- Closes a gauge's casing, ties its two halves together and carries connector and control board.
- Datum: the casing neck's top at its seams, on the y axis.
- Neck: 72 mm outside, 68 mm inside, 7 mm high; its top falls 0.6 mm towards the x axis. A 2.9 mm radial hole lies on each seam, 3 mm down.
- Connector: 15-way D-subminiature at x = -20, along y, inserted from below. Flange 39.2 x 12.5 mm, shell 5.9 mm high, jack posts 33.3 mm apart.
- Board: top face 11 mm down, four M3 holes at (-7.5, ±24) and (14, ±22.5).
- Adjusters at x = 17: zero at y = -2, reached by a small screwdriver; two more at y = 10 and -14, set at the factory, then covered by a label.
- Limits: 95 mm across, 25 mm above the datum.
- Loads: 100 N sideways; 50 N down on the connector.
- 4,000 a year.

Posts, lugs and openings all face up or down, so one A380 die casting with draft holds them. Only the screw holes are drilled and tapped.

- **Lugs:** two, 8 mm wide, hang inside the neck across its seams. A radial M2.5 screw in each clamps both casing halves to it. If one lug takes the whole 100 N, 3 mm below its root, it sees 100 × 3 / 46 mm³ = 7 MPa.
- **Pads:** two at the x axis fill the 0.6 mm by which the neck falls, so the cap doesn't rock.
- **Sunk top:** 2.5 mm deep over a 2 mm floor. It leaves 4.7 mm of the connector's shell standing clear for the cable.
- **Connector pocket:** 0.8 mm deep, it locates the flange. The jack posts pass the cable's push to the cap, 25 N each.
- **Pillars:** four, 11 mm long, tapped M3 for the board.
- **Adjuster holes:** three, 3.5 mm across.
- **Skirt:** 78 mm across, 0.5 mm clear of the neck at its lower edge; draft narrows this to 0.3 mm at the neck's top.

The model, in FreeCAD:

```python
"""Cap. Its z = 0 is the skirt's lower edge, 5.5 mm below the datum."""

import FreeCAD as App
import Part
from FreeCAD import Vector
from math import radians, sqrt, tan

ROOT_R = 0.5
HOUSING_R = 39
WALL = 2.5
DRAFT = 1
NECK_R = 36
NECK_WALL = 2
CAP_H = 10
CAP_EDGE = 1.5
CAP_HOLE_D = 5
CAP_HOLE_Z = 2.5
WELL_R, WELL_DEPTH, CHORD_X, BAR_W, SEGMENT_DEPTH = 33, 2.5, 21, 1.5, 0.6
ZERO_AT, ZERO_D = (17, -2), 3.5
SPAN_AT, COARSE_AT = (17, 10), (17, -14)  # under the overlay
CAP_WALL, CAP_PLAY, LUG_W, LUG_T, LUG_H, LUG_PLAY = 2, 0.5, 8, 6, 6.5, 0.15
PILLAR_D, PILLAR_H, PILLAR_TAP, PILLAR_DRILL = 7, 11, 6, 8
PILLARS = [(x, side * y) for x, y in ((-7.5, 24), (14, 22.5)) for side in (-1, 1)]
PLUG_X = -20
JACK_SPAN = 33.3
SHELL_L = 26.1
SHELL_W = 9.2
FLANGE_L = 39.2
FLANGE_W = 12.5
PLUG_PLAY = 0.4
PLUG_POCKET = 0.8
WELL_Z = CAP_H - WELL_DEPTH
CEILING = WELL_Z - CAP_WALL
JACKS = [(PLUG_X, side * JACK_SPAN / 2) for side in (-1, 1)]
Z_AXIS = Vector(0, 0, 1)


def tapered(outline, z, height, taper):
    """A solid from outline(0) at z to the outline drawn in by the taper."""
    inset = abs(height) * tan(radians(taper))
    start = outline(0).translated(Vector(0, 0, z))
    end = outline(inset).translated(Vector(0, 0, z + height))
    return Part.makeLoft([start, end], True, True)


def both_sides(shape):
    """The shape and its twin across the axis of the cap."""
    return [shape, shape.rotated(Vector(0, 0, 0), Z_AXIS, 180)]


def rectangle(x, y, width, length):
    """A rectangle centred on x, y."""
    w, l = width / 2, length / 2
    corners = [(x - w, y - l), (x + w, y - l), (x + w, y + l), (x - w, y + l), (x - w, y - l)]
    return Part.makePolygon([Vector(px, py, 0) for px, py in corners])


def rounded_rectangle(x, y, width, length, radius):
    """A rectangle centred on x, y with round corners."""
    w, l = width / 2 - radius, length / 2 - radius
    arcs = [
        Part.makeCircle(radius, Vector(x + sx * w, y + sy * l, 0), Z_AXIS, angle, angle + 90)
        for sx, sy, angle in ((1, 1, 0), (-1, 1, 90), (-1, -1, 180), (1, -1, 270))
    ]
    edges = []
    for i, arc in enumerate(arcs):
        edges.append(Part.makeLine(arcs[i - 1].Vertexes[-1].Point, arc.Vertexes[0].Point))
        edges.append(arc)
    return Part.Wire(edges)


def cut_circle(radius, chord, corner, side):
    """The part of a circle on one side of the line x = chord, with round corners."""
    cx = chord + side * corner
    cy = sqrt((radius - corner) ** 2 - cx**2)
    centre = Vector(cx, cy, 0)
    outward = Vector(cx, cy, 0).normalize()
    middle = (outward + Vector(-side, 0, 0)).normalize()
    on_chord = Vector(chord, cy, 0)
    on_corner = centre + middle * corner
    on_circle = outward * radius

    def below(p):
        return Vector(p.x, -p.y, 0)

    return Part.Wire([
        Part.LineSegment(below(on_chord), on_chord).toShape(),
        Part.Arc(on_chord, on_corner, on_circle).toShape(),
        Part.Arc(on_circle, Vector(side * radius, 0, 0), below(on_circle)).toShape(),
        Part.Arc(below(on_circle), below(on_corner), below(on_chord)).toShape(),
    ])


def well(inset):
    """The sunk top of the cap, behind the bar."""
    return cut_circle(WELL_R - inset, CHORD_X - inset, 1 - inset, -1)


def segment(inset, draft):
    """The shallow field in front of the bar."""
    return cut_circle(WELL_R - inset - draft, CHORD_X + BAR_W + inset + draft, 0.6 - draft, 1)


def lug(inset):
    """The outline of the lug on the +y side."""
    x = LUG_W / 2 - inset
    inner = NECK_R - NECK_WALL - LUG_T + inset
    radius = NECK_R - NECK_WALL - LUG_PLAY - inset
    outer = sqrt(radius**2 - x**2)
    a, b = Vector(-x, inner, 0), Vector(x, inner, 0)
    c, d = Vector(x, outer, 0), Vector(-x, outer, 0)
    return Part.Wire([
        Part.LineSegment(a, b).toShape(),
        Part.LineSegment(b, c).toShape(),
        Part.Arc(c, Vector(0, radius, 0), d).toShape(),
        Part.LineSegment(d, a).toShape(),
    ])


def dee(grow, height):
    """The D shell, its wide side toward +x."""
    x = SHELL_W / 2 + grow
    wide = (SHELL_L + 0.9) / 2 + grow
    narrow = wide - 2 * x / tan(radians(80))
    corners = [(x, -wide), (x, wide), (-x, narrow), (-x, -narrow), (x, -wide)]
    face = Part.Face(Part.makePolygon([Vector(px, py, 0) for px, py in corners]))
    prism = face.extrude(Vector(0, 0, height))
    return prism.makeFillet(2.6 + grow, [e for e in prism.Edges if e.BoundBox.ZLength > height / 2])


drilled = True

cap = Part.makeCone(HOUSING_R, HOUSING_R - CAP_H * tan(radians(DRAFT)), CAP_H)
cap = cap.makeChamfer(CAP_EDGE, [e for e in cap.Edges if abs(e.CenterOfMass.z - CAP_H) < 0.01])
cavity_r = NECK_R + CAP_PLAY
cap = cap.cut(Part.makeCone(cavity_r, cavity_r - CEILING * tan(radians(2)), CEILING))
cap = cap.cut(tapered(well, CAP_H, -WELL_DEPTH, 5))
cap = cap.cut(tapered(lambda d: segment(0, d), CAP_H, -SEGMENT_DEPTH, 5))
cap = cap.cut(tapered(lambda d: segment(0.5, d), CEILING, WELL_DEPTH - SEGMENT_DEPTH, 5))
cap = cap.makeFillet(ROOT_R, [e for e in cap.Edges if abs(e.CenterOfMass.z - WELL_Z) < 0.01])

# lugs behind the housing's neck
lugs = both_sides(tapered(lug, CEILING, -LUG_H, 1.5))

# pads that stand on the neck where its draft has lowered it
pads = both_sides(tapered(
    lambda d: rectangle(NECK_R - 0.5, 0, 2 * NECK_WALL - 2 * d, LUG_W - 2 * d),
    CEILING, -(NECK_R - NECK_WALL) * tan(radians(DRAFT)), 5,
))

pillars = [
    Part.makeCone(PILLAR_D / 2, PILLAR_D / 2 - PILLAR_H * tan(radians(2)), PILLAR_H,
                  Vector(x, y, CEILING), Vector(0, 0, -1))
    for x, y in PILLARS
]
cap = cap.multiFuse(lugs + pads + pillars).removeSplitter()
roots = [
    e for e in cap.Edges
    if abs(e.CenterOfMass.z - CEILING) < 0.01
    and isinstance(e.Curve, Part.Circle)
    and abs(e.Curve.Radius - PILLAR_D / 2) < 0.001
]
cap = cap.makeFillet(ROOT_R, roots)

cap = cap.cut(tapered(
    lambda d: rounded_rectangle(PLUG_X, 0, FLANGE_W + 2 * PLUG_PLAY - 2 * d,
                                FLANGE_L + 2 * PLUG_PLAY - 2 * d, 1.5 - d),
    CEILING, PLUG_POCKET, 5,
))
openings = [dee(PLUG_PLAY, CAP_WALL).translated(Vector(PLUG_X, 0, CEILING))]
for x, y in JACKS:
    openings.append(Part.makeCylinder(1.6, CAP_WALL, Vector(x, y, CEILING)))
for x, y in (ZERO_AT, SPAN_AT, COARSE_AT):
    openings.append(Part.makeCylinder(ZERO_D / 2, CAP_WALL, Vector(x, y, CEILING)))
cap = cap.cut(openings)

# the screw holes open through the skirt's edge
notch_in, notch_out = NECK_R - 0.5, 1.5 * HOUSING_R
cap = cap.cut(both_sides(tapered(
    lambda d: rectangle(0, (notch_in + notch_out) / 2, CAP_HOLE_D - 1 - 2 * d, notch_out - notch_in - 2 * d),
    0, CAP_HOLE_Z / 2, 5,
)))

if drilled:
    holes = []
    for side in (-1, 1):
        start, inward = Vector(0, side * HOUSING_R, CAP_HOLE_Z), Vector(0, -side, 0)
        holes.append(Part.makeCylinder(CAP_HOLE_D / 2, WALL + 1, start, inward))
        holes.append(Part.makeCylinder(1.25, HOUSING_R - NECK_R + NECK_WALL + LUG_T + 1, start, inward))
    for x, y in PILLARS:
        start = Vector(x, y, CEILING - PILLAR_H)
        holes.append(Part.makeCylinder(1.5, PILLAR_TAP, start))
        holes.append(Part.makeCylinder(1.25, PILLAR_DRILL, start))
    cap = cap.cut(holes)

result = cap.removeSplitter()
Part.show(result)
```
